An MRI robot is located in the images by glass tubes of fluid that form Z shapes. Design the upright plate that holds the Z on the robot's near side.

Let x run rearward from the base board's front edge; heights are above the table. The board's top is at 10.
- Tubes, 5 mm thick, all in the plate's mid-plane: two level ones, 39 mm long, at heights 20 and 80, and one of 61 mm at 45 degrees, centred at height 50, its high end forward. All are centred at x = -28.5.
- A floor plate, 6 mm thick, meets it at height 20 with tabs from x = -58 to -53 and from -5 to 0.
- On the board: a 3 mm dowel standing 5 mm high at x = 5, and an M3 thread at x = 19, both in the plate's mid-plane.

The plate must not show in the images or touch the table. Two a year.

Solid acrylic gives no signal in the scanner, and a laser cuts the whole pattern in one pass, so the tubes' places in the plate's plane depend on one cut and not on assembly. I use 6 mm sheet, a little thicker than the tubes.

Each tube lies in a slot 5.2 mm wide and 1 mm longer than itself, and is bonded there. The slot goes right through and does not set the tube's depth, so the plate lies on a flat table, with 0.5 mm strips under the tubes, until the bond has set. Two openings take the floor's tabs with 0.3 mm of play for cement; the front one is open at the plate's edge.

Most of the plate hangs in front of the board, from x = -58, and stops 0.5 mm above the table. A toe 8 mm high reaches 24 mm back over the board. The dowel enters it from below at x = 5 and sets the position; an M3 screw through it at x = 19 holds it down. The inner corner above the toe has a 3 mm fillet; the one below stays square, to clear the board's edge. Below the toe the plate's edge lies at x = -0.3, which leaves a gap of 0.3 mm to the board's edge at x = 0. With no gap there, an error of 0.1 mm could keep the plate off its dowel; with it, the dowel alone sets the position.

CAD program (CadQuery, mm):

```python
"""Fiducial near side, drawn lying flat: x runs rearward from the board's front edge, y is the height above the table, and z runs through the sheet to its outer face. FAR therefore points up here, and NEAR down."""

import cadquery as cq

SIDES = (-1, 1)

SHEET = 6
SHEET_BASE = 10
CLEARANCE = {2.5: 2.9, 3: 3.4, 4: 4.5}
LEAD_IN = 0.3
DOWEL_D, DOWEL_L = 3, 10  # ISO 2338 in brass, half in each piece
CUBE, CUBE_X, CUBE_Z = 60, -28.5, 50
FRAME_FRONT, FRAME_BACK, FRAME_H, FRAME_CORNER, FRAME_TAB, TAB_PLAY = -58, 10, 89, 3, 5, 0.3
FRAME_TOE_L, FRAME_TOE_H, FRAME_DOWEL_X, FRAME_SCREW_X = 24, 8, 5, 19
FRAME_FOOT = 0.5  # clear of the table, so that the base lies flat
FRAME_GAP = 0.3  # clear of the board's front edge, so that the dowel alone sets the position
MARKER_SHORT = 39
MARKER_LONG = 61
MARKER_SLOT = 5.2
MARKER_SLACK = 1


def dowel_hole(at, d=DOWEL_D):
    """A blind reamed hole towards FAR, with a 90 degree mouth and a drill point."""
    depth = DOWEL_L / 2 + 0.5
    drill_d = d - 0.2
    return (
        cq.Workplane("XY", origin=at)
        .polyline([(0, 0), (d / 2 + LEAD_IN, 0), (d / 2, LEAD_IN), (d / 2, depth), (0, depth + 0.3 * drill_d)])
        .close()
        .revolve(360, (0, 0, 0), (0, 1, 0))
    )


FLOOR_Z = CUBE_Z - CUBE / 2
TAB_XS = (FRAME_FRONT + FRAME_TAB / 2, -FRAME_TAB / 2)
TOE_TOP = SHEET_BASE + FRAME_TOE_H
slant = -45

plate = (
    cq.Workplane("XY")
    .polyline([
        (FRAME_FRONT, FRAME_FOOT),
        (-FRAME_GAP, FRAME_FOOT),
        (-FRAME_GAP, SHEET_BASE),
        (FRAME_TOE_L, SHEET_BASE),
        (FRAME_TOE_L, TOE_TOP),
        (FRAME_BACK, TOE_TOP),
        (FRAME_BACK, FRAME_H),
        (FRAME_FRONT, FRAME_H),
    ])
    .close()
    .extrude(SHEET)
    .edges("|Z").edges(">Y")
    .fillet(FRAME_CORNER)
)

tab_slots = (
    cq.Workplane("XY")
    .pushPoints([(x, FLOOR_Z) for x in TAB_XS])
    .rect(FRAME_TAB + TAB_PLAY, SHEET + TAB_PLAY)
    .extrude(SHEET)
)
short_slots = (
    cq.Workplane("XY")
    .pushPoints([(CUBE_X, CUBE_Z + s * CUBE / 2) for s in SIDES])
    .rect(MARKER_SHORT + MARKER_SLACK, MARKER_SLOT)
    .extrude(SHEET)
)
long_slot = (
    cq.Workplane("XY")
    .transformed(offset=(CUBE_X, CUBE_Z, 0), rotate=(0, 0, slant))
    .rect(MARKER_LONG + MARKER_SLACK, MARKER_SLOT)
    .extrude(SHEET)
)
screw_hole = (
    cq.Workplane("XZ", origin=(FRAME_SCREW_X, TOE_TOP, SHEET / 2))
    .circle(CLEARANCE[3] / 2)
    .extrude(FRAME_TOE_H)
)

result = (
    plate
    .cut(tab_slots)
    .cut(short_slots)
    .cut(long_slot)
    .cut(dowel_hole((FRAME_DOWEL_X, SHEET_BASE, SHEET / 2)))
    .cut(screw_hole)
)
```
